- Carries a removable cover in the underside of a drone's right wing. The elevon servo is screwed to that cover.
- Datum: the centre of the cover.
- Cover: 67 × 58 mm, 5 mm corners, flush with the skin. Four 2.2 mm tapping screws come from below, on a 57 × 48 mm grid.
- Skin opening: 0.4 mm larger than the cover all round, in 0.5 mm sheet that cannot carry the load alone.
- Ribs: one on each side, faces 110 mm apart, with the cover midway. The cover is turned 22.6° to them.
- Load: the servo's rod pushes or pulls with up to 51 N, fore and aft, at the ends of its travel. It acts 6.5 mm below the cover's inner face there, and 10.8 mm below it in mid-travel, where it is up to 37.5 N.
- The servo must pass through from below.
- The wing skin is slightly curved here; its inner surface is supplied.
- 200 a year.

The flange passes the 51 N into the skin, which bears it well in its own plane: over 70 mm of 0.5 mm sheet it makes 1.5 MPa. But the rod acts below the cover and tilts it, most in mid-travel, with up to 37.5 × 10.8 = 405 N mm, reversing all the time. Thin skin would flex under that, so the frame must carry it to the ribs. Two upright walls run beside the opening, and from each wall two arms, 2 mm thick, reach the nearer rib. They end 0.1 mm short of it for adhesive. The arms of a pair are 50 mm apart and stand on edge, so they easily take the 8 N up and down that the tilting makes. Fore and aft they are weak: without the skin, the short ones would reach about 50 MPa, which breaks PA12, so the flange must be bonded all round. Since the cover is turned 22.6°, the arms differ in length and their ends are cut at an angle.

A flange 5.5 mm wide lies round the opening and is bonded to the skin. Inside it a ledge 1.2 mm thick reaches 2 mm over the cover's edge and sets it flush. The middle stays open for the servo.

Four posts, 8 mm across and 6 mm tall, stand at the screws, with 1.7 mm pilot holes for the tapping threads. The underside follows the curved skin. Angled arms, a curved face and posts in one piece suit powder printing in PA12, which also takes tapping screws well.

The part in CadQuery (millimetres):

```python
"""Right servo frame.

The origin lies on the axis of the servo's shaft, with y aft and z up. The brief's datum,
the centre of the cover, is at x = -16.5, y = -8; the cover's inner face is at z = -5.2.
"""

import math
import cadquery as cq

ROOT_CHORD = 440
PANEL_SPAN = 780
TIP_CHORD = 240
SWEEP = 31.5
WING_WALL = 0.5
EDGE = 0.9  # half the trailing edge's thickness
GLUE = 0.15
SEAM = 0.4
CHORD_STEPS = (0, 0, 4, 13, 27, 43, 60, 76, 89, 98, 100)  # where the heights below stand, per cent of the chord
SECTION_TOP = (1.5, 4.1, 6.9, 7.8, 6.5, 3.9, 1.8, 0.9, 0.5)  # per cent of the chord; the reflex trims at 19 m/s with the elevons 3 degrees up
SECTION_BOTTOM = (1.2, 2.5, 3.8, 4.2, 4.0, 3.7, 3.1, 1.9, 0.7)
PLY = 2
FRAME_T = 3
FIT = 0.1
RIBS = ((3.5, FRAME_T), (121.5, FRAME_T), (366, PLY), (478, PLY), (625, PLY))  # x, thickness
HINGE_SHARE = 0.77
ELEVON_END = 700
ELEVON_L = 500
KNUCKLE_D = 3
HORN_AT = 150
SERVO_AHEAD = 70
SERVO_TILT = 2
COVER_SIZE, COVER_MID, COVER_SCREWS, COVER_TOP = (67, 58), (16.5, -8), (57, 48), -5.2
FRAME_ARMS = (-33, 17)


def cos(angle):
    return math.cos(math.radians(angle))


def tan(angle):
    return math.tan(math.radians(angle))


def solve(rising, target, low, high):
    for _ in range(45):
        mid = (low + high) / 2
        low, high = (mid, high) if rising(mid) < target else (low, mid)
    return mid


def spline(points, t):
    """The point at t, 0 to 1, on the cubic B-spline that these control points steer."""
    spans = len(points) - 3
    k = min(max(int(t * spans), 0), spans - 1)
    knot = [min(max(k + i - 3, 0), spans) / spans for i in range(7)]
    d = list(points[k:k + 4])
    for r in (1, 2, 3):
        for j in range(3, r - 1, -1):
            a = (t - knot[j]) / (knot[j + 4 - r] - knot[j])
            d[j] = [p + a * (q - p) for p, q in zip(d[j - 1], d[j])]
    return d[3]


def wing_row(x):
    """Front, back and heights of the panel's section at x."""
    chord = ROOT_CHORD + (TIP_CHORD - ROOT_CHORD) * x / PANEL_SPAN
    return (x * tan(SWEEP), x * tan(SWEEP) + chord, *(h * chord / 100 for h in SECTION_TOP + SECTION_BOTTOM))


def chord_y(x, share):
    front, back = wing_row(x)[:2]
    return front + (back - front) * share


def chord_sweep(share):
    return math.degrees(math.atan2(chord_y(PANEL_SPAN, share) - chord_y(0, share), PANEL_SPAN))


NET_STEPS = [(s,) for s in CHORD_STEPS]


def skin(x, u, side):
    """A point of the upper (1) or lower (-1) skin, u running from the front to the back, and the outward normal there."""
    def at(x, u):
        front, back, *heights = wing_row(x)
        share, z = spline(list(zip(CHORD_STEPS, (0, *(heights[:9] if side > 0 else heights[9:]), EDGE))), u)
        return cq.Vector(x, front + (back - front) * share / 100, side * z)
    point = at(x, u)
    along_span = (at(x + 0.01, u) - point).normalized()
    along_chord = (at(x, u + 1e-5) - point).normalized()
    return point, (along_span.cross(along_chord) * side).normalized()


def skin_over(x, y, side):
    front, back = wing_row(x)[:2]
    return skin(x, solve(lambda u: spline(NET_STEPS, u)[0], 100 * (y - front) / (back - front), 0, 1), side)


def wing_hull(wall):
    """A solid lofted along the span through whole sections, `wall` inside the skin."""
    def inset(x, u, side):
        point, normal = skin(x, u, side)
        flat = cq.Vector(normal.x, normal.y, 0)
        if u == 0:
            normal = flat
        if u == 1 and flat.Length < 0.7:  # the skin closes round the trailing edge
            normal = cq.Vector(wing_row(x)[1] - wing_row(x + 1)[1], 1, 0).normalized() * 0.7 + cq.Vector(0, 0, normal.z)
        point = point - normal * wall
        return cq.Vector(x, point.y, point.z)
    wires = []
    for x in (-15, PANEL_SPAN + 15):
        top, bottom = ([inset(x, k / 32, side) for k in range(33)] for side in (1, -1))
        bottom[0] = top[0]
        edges = [cq.Edge.makeSpline(line, parameters=list(range(33))) for line in (top, bottom)]
        wires.append(cq.Wire.assembleEdges([*edges, cq.Edge.makeLine(top[-1], bottom[-1])]))
    return cq.Solid.makeLoft(wires, True)


def block(x0, x1, y0, y1, z0, z1):
    return (
        cq.Workplane("XY")
        .box(abs(x1 - x0), abs(y1 - y0), abs(z1 - z0))
        .translate(((x0 + x1) / 2, (y0 + y1) / 2, (z0 + z1) / 2))
    )


def grid(size, mid=(0, 0)):
    return [(mid[0] + i * size[0] / 2, mid[1] + j * size[1] / 2) for i in (-1, 1) for j in (-1, 1)]


def spot(place, x, y, z=0):
    return cq.Vector(*(place * cq.Location((x, y, z))).toTuple()[0])


HINGE_SWEEP = chord_sweep(HINGE_SHARE)
ELEVON_START = ELEVON_END - ELEVON_L * cos(HINGE_SWEEP)
HINGE_PLAN = cq.Location((ELEVON_START, chord_y(ELEVON_START, HINGE_SHARE), 0), (0, 0, 1), HINGE_SWEEP)  # x along the hinge, y aft of it


def hinge_point(s):
    p = spot(HINGE_PLAN, s, 0)
    point, normal = skin_over(p.x, p.y, 1)
    return cq.Vector(point.x, point.y, point.z - (WING_WALL + GLUE / 2 + KNUCKLE_D / 2) / normal.z)


def hinge_at(s):
    axis = (hinge_point(ELEVON_L) - hinge_point(0)).normalized()
    up = cq.Vector(0, 0, 1)
    return cq.Location(cq.Plane(origin=hinge_point(s), xDir=axis, normal=up - axis * up.dot(axis)))


def servo_place():
    hinge = hinge_at(HORN_AT)

    def tilted(z):
        return hinge * cq.Location((0, -SERVO_AHEAD, z), (1, 0, 0), SERVO_TILT)

    def thinnest(z):
        corners = [spot(tilted(z), x, y, COVER_TOP) for x, y in grid(COVER_SIZE, COVER_MID)]
        return min(p.z - skin_over(p.x, p.y, -1)[0].z for p in corners)

    return tilted(solve(thinnest, 1.3, -20, 0))


SERVO = servo_place()


def cover_plate(grow, z, thickness):
    return (
        cq.Workplane("XY", origin=(*COVER_MID, z))
        .rect(COVER_SIZE[0] + 2 * grow, COVER_SIZE[1] + 2 * grow)
        .extrude(thickness)
        .edges("|Z")
        .fillet(5 + grow)
    )


def make_left_servo_frame():
    frame = cover_plate(6, COVER_TOP - 5, 6.2)
    for s in (-1, 1):  # a wall on each side, and its two arms to the rib
        x = COVER_MID[0] + s * (COVER_SIZE[0] / 2 + 4)
        frame = frame.union(block(x, x + s * 2, FRAME_ARMS[0] - 1, FRAME_ARMS[1] + 1, COVER_TOP - 5, COVER_TOP + 6))
        for y in FRAME_ARMS:
            frame = frame.union(block(x, x + s * 50, y - 1, y + 1, COVER_TOP - 5, COVER_TOP + 6))

    # the space between the two ribs
    (x0, t0), (x1, t1) = RIBS[2], RIBS[3]
    bay = block(x0 + t0 / 2 + FIT, x1 - t1 / 2 - FIT, -1000, 1000, -1000, 1000)
    frame = frame.intersect(cq.Workplane(obj=bay.val().moved(SERVO.inverse)))

    frame = frame.cut(cover_plate(SEAM + 0.1, COVER_TOP - 5, 5))
    frame = frame.cut(cover_plate(-2, COVER_TOP - 5, 10))
    posts = (
        cq.Workplane("XY", origin=(0, 0, COVER_TOP))
        .pushPoints(grid(COVER_SCREWS, COVER_MID))
        .circle(8 / 2)
        .circle(1.7 / 2)
        .extrude(6)
    )
    frame = frame.union(posts)
    return frame.intersect(cq.Workplane(obj=wing_hull(WING_WALL + GLUE).moved(SERVO.inverse)))


result = make_left_servo_frame().mirror("YZ")
```
